A fixed edge against which a site's own tooling is set inside a machine cabinet. One per machine, 12 a year.

- Mount: front face of a vertical 40 mm aluminium column, with an 8 mm T-slot down its middle for an M6 nut.
- The setting edge must stand 6 to 10 mm beyond the column's right-hand side, which is 20 mm from the slot's centre line.
- Load: up to 200 N, horizontal, pushing the edge towards the column.
- Height is chosen on site and may be changed later.
- The edge is touched by steel tools and must not dent or rust in a dry workshop.

Steel tooling would soon mark an aluminium edge, so the block is 12 mm S235 plate, laser-cut, drilled and zinc-plated.

- It is 44 mm long and 20 mm high. From the screw it reaches 28 mm to the right, 8 mm past the column's side, and 16 mm to the left for a broad seat.
- The screw hole lies at mid-height. A push on the middle of the end face therefore passes through the screw's line and does not turn the block.
- One M6 screw is enough: at 4 kN of clamping and 0.15 friction it holds 600 N, against 200 N. Loosened, it lets the block slide to a new height.
- Between the rounded corners, the flat setting face is 12 × 16 mm.

Corners have a 2 mm radius, and tumbling removes the cutting burr.

The part in build123d (millimetres):

```python
"""Stop block."""

from typing import NamedTuple
from build123d import *

CLEARANCE = {2: 2.4, 3: 3.4, 4: 4.5, 5: 5.5, 6: 6.6, 8: 9}  # ISO 273, medium
COUNTERBORE = {3: 6, 4: 7.5, 5: 9.5, 6: 11, 8: 14}
STOP_BLOCK_X = (-16, 28)
STOP_BLOCK_H = 20
STOP_BLOCK_T = 12
FACES = {"+X": (1, 0, 0), "-X": (-1, 0, 0), "+Y": (0, 1, 0), "-Y": (0, -1, 0), "+Z": (0, 0, 1), "-Z": (0, 0, -1)}


class Holes(NamedTuple):
    """Like holes that enter one side of a piece; at lists their mouths."""
    name: str
    face: str
    at: list
    d: float
    depth: float
    kind: str = "drill"  # or tap, ream, flat
    blind: bool = False
    bore: tuple = (0, 0)  # counterbore: diameter, depth
    sink: float = 0  # countersink diameter
    pitch: float = 0


def clear(name, face, at, m, depth, bore=0, sink=0):
    return Holes(name, face, at, CLEARANCE[m], depth, bore=(COUNTERBORE[m], bore) if bore else (0, 0), sink=sink)


STOP_BLOCK_HOLES = [clear("column", "+Z", [(0, 0, STOP_BLOCK_T)], 6, STOP_BLOCK_T)]


def drill(sets):
    for h in sets:
        with Locations(*[Plane(p, z_dir=FACES[h.face]) for p in h.at]):
            if h.bore[0]:
                CounterBoreHole(h.d / 2, h.bore[0] / 2, h.bore[1], h.depth)
            elif h.sink:
                CounterSinkHole(h.d / 2, h.sink / 2, h.depth, 90)
            else:
                Hole(h.d / 2, h.depth)
            if h.kind == "tap" and h.blind:  # the core hole runs three pitches on
                Hole((h.d - h.pitch) / 2, h.depth + 3 * h.pitch)


def span(size):
    """A size is a pair of limits, or a width about zero."""
    return size if isinstance(size, tuple) else (-size / 2, size / 2)


def field(x, y, r=0, mode=Mode.ADD):
    x, y = span(x), span(y)
    with Locations((sum(x) / 2, sum(y) / 2)):
        if r:
            RectangleRounded(x[1] - x[0], y[1] - y[0], r, mode=mode)
        else:
            Rectangle(x[1] - x[0], y[1] - y[0], mode=mode)


def stop_block_outline():
    with BuildSketch() as outline:
        field(STOP_BLOCK_X, STOP_BLOCK_H, 2)
    return outline.sketch


outline = stop_block_outline()
thickness = STOP_BLOCK_T
holes = STOP_BLOCK_HOLES

with BuildPart() as plate:
    extrude(outline, thickness)
    drill(holes)

result = plate.part
```
